Three fingers close a pair of cloth shears through this grip, pulling with up to 150 N about 83 mm from the pivot, in an opening of at least 55 x 18 mm; both faces must be full and smooth, with no sink marks and no hand finishing. From a datum at the middle of the neck's end face, x toward the fingers and z toward the other blade, the pivot is at (-29, -7) mm and a steel tang enters with its plate from z = -2.66 to 0: it is about 12 mm wide at the neck, ends near x = 21, spreads to a rounded corner near (18, 17), carries a low flange up to z = 2.1 on its -y side and has 3.3 mm holes at (7, 3) and (13, 8). The thumb's grip, centred on z = 2.6, stops against the loop's outside at (57, 46) with 130 N, and 50,000 pairs are sold yearly.

A long loop pulled by three fingers bends most near its neck, so I choose PA6-GF30 for strength and mould it straight round the tang. The tang's spread foot reaches into the root of one limb, and resin through the two holes keys it.

The opening is 66 x 22 mm. Its rims are flared and rounded, most widely at the far end on the front (+z), so no sharp edge meets the fingers. The parting follows the widest line, with 1.5 degrees of draft.

The loop leans 2.5 degrees toward the other blade. At 60 mm that is 2.6 mm, so near the stop point it lies level with the thumb's grip and the two meet squarely.

Sections of about 10 to 12 mm would sink if moulded solid. I core the loop from the back with a slot 2 mm wide at its floor, which a second shot of the same resin fills flush.

CAD program (FreeCAD, mm):

```python
"""Finger handle."""

from math import atan2, cos, radians, sin, tan

import FreeCAD as App
import Part
from FreeCAD import Vector

STRIP = 2.66  # stock thickness
TIP, CORNER_R = 95, 2
HEEL = (-15, -11)  # where the blunt back ends
FOLD_R, FOLD_X, FOLD_Y = 750, 62, 8.2  # the flange rises from a bow with this radius and apex
KNEE = -8  # where that bow ends
BEND_R, BEND_ANGLE = 1.6, 80  # tight for this steel: turned up in two draws with an anneal between
HEEL_H = 4.8  # the low flange behind the pivot
FINGER_CRANK = (100, 2)
FINGER_TANG = 39.5
FINGER_BACK = (-32.5, -6), (-52.5, -17), (-49.5, -7.5)
KEY_D = 3.3  # holes that key the handles to the tangs
FINGER_KEYS = ((-37, -2.5), (-44, -6))
FINGER_SEAT = App.Placement(Vector(-29.5, -1, STRIP), App.Rotation(Vector(0, 0, 1), 168))
TILT = 2.5  # each handle leans from its own plate toward the middle, so that the loops meet
DRAFT, NECK_R = 1.5, 0.8
FINGER_LOOP = [
    (-14.5, -1, 23, 15.5, 5, 2, 5, 4.5, 2, 3),
    (-14.5, -15.5, 22, 12.5, 5, 2.5, 5, 4.5, 2.5, 3),
    (3.5, -8.5, 22, 8.5, 5, 2.5, 5, 4.5, 2.5, 3),
    (14.5, -5, 24, 3.5, 5.5, 2, 5, 4.5, 2.5, 3),
    (25.5, -3.5, 29.5, -0.5, 6, 1.5, 3, 4, 2, 2),
    (38.5, -4, 44, 3, 6.5, 1.5, 2.5, 3.5, 2, 2),
    (56.5, 1.5, 57.5, 11, 7.5, 2, 3.5, 3, 2, 2.5),
    (76.5, 16, 68, 20, 8.5, 2, 5, 2.5, 2.5, 2.5),
    (90.5, 35, 76, 32, 8.5, 3, 7, 2, 3, 3.5),
    (91, 49, 79, 40, 8.5, 3, 8.5, 2, 3.5, 4),
    (82.5, 54.5, 77, 45.5, 9, 2.5, 7, 2, 3, 3.5),
    (70, 54, 70.5, 44.5, 9, 1.5, 6, 2.5, 2, 3),
    (57.5, 46.5, 59.5, 34, 8.5, 1.5, 7, 3.5, 2, 3.5),
    (36, 34.5, 42, 26, 7.5, 1.5, 6.5, 4.5, 2, 3.5),
    (20.5, 26.5, 31, 22, 6, 1.5, 5.5, 4.5, 2, 3),
    (4.5, 13, 25.5, 18.5, 5, 2, 5.5, 4.5, 2, 3),
]
CORE_W, CORE_H, CORE_R = 2, 12, 0.8
FINGER_CORE = 3.5, [(20.5, 20), (34, 28.5), (49, 35.5), (61.5, 43), (74.5, 49.5), (84, 45), (82.5, 33), (67, 14.5), (46, 2)]


def spline(points):
    curve = Part.BSplineCurve()
    curve.interpolate(points)
    return curve.toShape()


def bow(x):
    return FOLD_Y - (x - FOLD_X) ** 2 / (2 * FOLD_R)


def tang_fold():
    """Start, end and direction of the fold's straight run, behind the bow and the crank."""
    line = spline([Vector(x, bow(x), 0) for x in (TIP, (TIP + KNEE) / 2, KNEE)])
    tangent = line.tangentAt(line.LastParameter)
    heading = atan2(tangent.y, tangent.x)
    radius, turn = FINGER_CRANK[0], radians(FINGER_CRANK[1])
    chord = Vector(cos(heading + turn / 2), sin(heading + turn / 2), 0) * (2 * radius * sin(turn / 2))
    start = line.valueAt(line.LastParameter) + chord
    direction = Vector(cos(heading + turn), sin(heading + turn), 0)
    return start, start + direction * FINGER_TANG, direction


def bend_point(radius, angle):
    """A point of the flange's bend, as distance from the fold and height."""
    return radius * sin(radians(angle)), BEND_R + STRIP - radius * cos(radians(angle))


def leg_top(radius):
    """Where the straight leg above the bend reaches the heel's height."""
    x, z = bend_point(radius, BEND_ANGLE)
    return x + (HEEL_H - z) / tan(radians(BEND_ANGLE)), HEEL_H


def make_finger_tang():
    """The part of the blade that the handle holds."""
    start, end, direction = tang_fold()
    outline = [start, Vector(*HEEL), *(Vector(x, y, 0) for x, y in FINGER_BACK), end, start]
    plate = Part.Face(Part.makePolygon(outline)).extrude(Vector(0, 0, STRIP))
    corners = [Vector(x, y, STRIP / 2) for x, y in FINGER_BACK]
    edges = [e for e in plate.Edges if any(e.CenterOfMass.distanceToPoint(c) < 0.01 for c in corners)]
    plate = plate.makeFillet(CORNER_R, edges)
    for x, y in FINGER_KEYS:
        plate = plate.cut(Part.makeCylinder(KEY_D / 2, STRIP, Vector(x, y, 0)))

    outer, inner = BEND_R + STRIP, BEND_R
    side = direction.cross(Vector(0, 0, 1))

    def at(point):
        return end + side * point[0] + Vector(0, 0, point[1])

    outer_bend = [at(bend_point(outer, angle)) for angle in (0, BEND_ANGLE / 2, BEND_ANGLE)]
    inner_bend = [at(bend_point(inner, angle)) for angle in (BEND_ANGLE, BEND_ANGLE / 2, 0)]
    leg = [outer_bend[-1], at(leg_top(outer)), at(leg_top(inner)), inner_bend[0]]
    profile = Part.Wire([
        Part.Arc(*outer_bend).toShape(),
        *Part.makePolygon(leg).Edges,
        Part.Arc(*inner_bend).toShape(),
        Part.makeLine(inner_bend[-1], outer_bend[0]),
    ])
    flange = Part.Face(profile).extrude(direction * -FINGER_TANG)
    return plate.fuse(flange)


def half_section(out, inward, hole, side, height, shoulder, flare):
    """Control points from the outer parting line over wall, shoulder, crown and flare to the hole's waist."""
    up, lean = Vector(0, 0, side), tan(radians(DRAFT))
    out_h, hole_h = height - side * out.z, height - side * hole.z
    rim = out + up * out_h + inward * shoulder
    outward = (rim - hole - up * hole_h).normalize()
    mouth = hole + up * hole_h + outward * flare
    wall = out + (up + inward * lean) * max(0.8 * out_h - shoulder / 2, out_h / 4)
    throat = hole + (up + outward * lean) * max(0.8 * hole_h - flare / 2, hole_h / 4)
    flat = (rim - mouth).Length / 10
    return [out, wall, rim, rim + (inward - outward) * flat, mouth + outward * flat, mouth, throat, hole]


def half_edge(p):
    """The clamped cubic B-spline with eight control points and evenly spaced knots."""
    curve = Part.BSplineCurve()
    curve.buildFromPolesMultsKnots(p, [4, 1, 1, 1, 1, 4], [0.0, 1.0, 2.0, 3.0, 4.0, 5.0], False, 3)
    return curve.toShape()


def loop(rows):
    """Neck and loop as one closed loft, through four blended sections to a row."""
    slope = tan(radians(TILT))
    nets = []
    for before, row, after in zip(rows[-1:] + rows, rows, rows[1:] + rows):
        out, hole = (Vector(x, y, x * slope) for x, y in (row[:2], row[2:4]))
        inward = Vector(before[1] - after[1], after[0] - before[0], 0).normalize()
        nets.append(half_section(out, inward, hole, 1, *row[4:7]) + half_section(out, inward, hole, -1, *row[7:])[::-1])
    sections = []
    for k in range(len(rows)):
        for t in (0, 0.25, 0.5, 0.75):
            blend = (1 - t) ** 3, 3 * t**3 - 6 * t**2 + 4, 3 * (t + t**2 - t**3) + 1, t**3  # cubic B-spline
            net = [sum((nets[k + j - 3][i] * (w / 6) for j, w in enumerate(blend)), Vector(0, 0, 0)) for i in range(16)]
            sections.append(Part.Wire([half_edge(net[:8]), half_edge(net[8:])]))
    return Part.makeLoft(sections, True, False, True, 8)  # solid, smooth, closed, up to degree 8


def core(floor, line):
    sections = []
    for depth in (0, CORE_H):
        width = CORE_W + 2 * depth * tan(radians(DRAFT))
        path = Part.Wire([spline([Vector(x, y, floor - depth) for x, y in line])])
        sections.append(path.makeOffset2D(width / 2).Wires[0])
    body = Part.makeLoft(sections, True, True)
    top = max(body.Faces, key=lambda f: f.CenterOfMass.z)
    return body.makeFillet(CORE_R, top.Edges)


def grip(body):
    """A handle's outer form, which both shots together fill."""
    front = Part.makeBox(200, 200, 200, Vector(0, -100, -100))
    body = body.common(front)
    neck = min(body.Faces, key=lambda f: f.CenterOfMass.x)
    return body.makeFillet(NECK_R, neck.Edges)


tang = make_finger_tang()
tang.Placement = FINGER_SEAT.inverse()
result = grip(loop(FINGER_LOOP)).cut(core(*FINGER_CORE)).cut(tang)
Part.show(result)
```
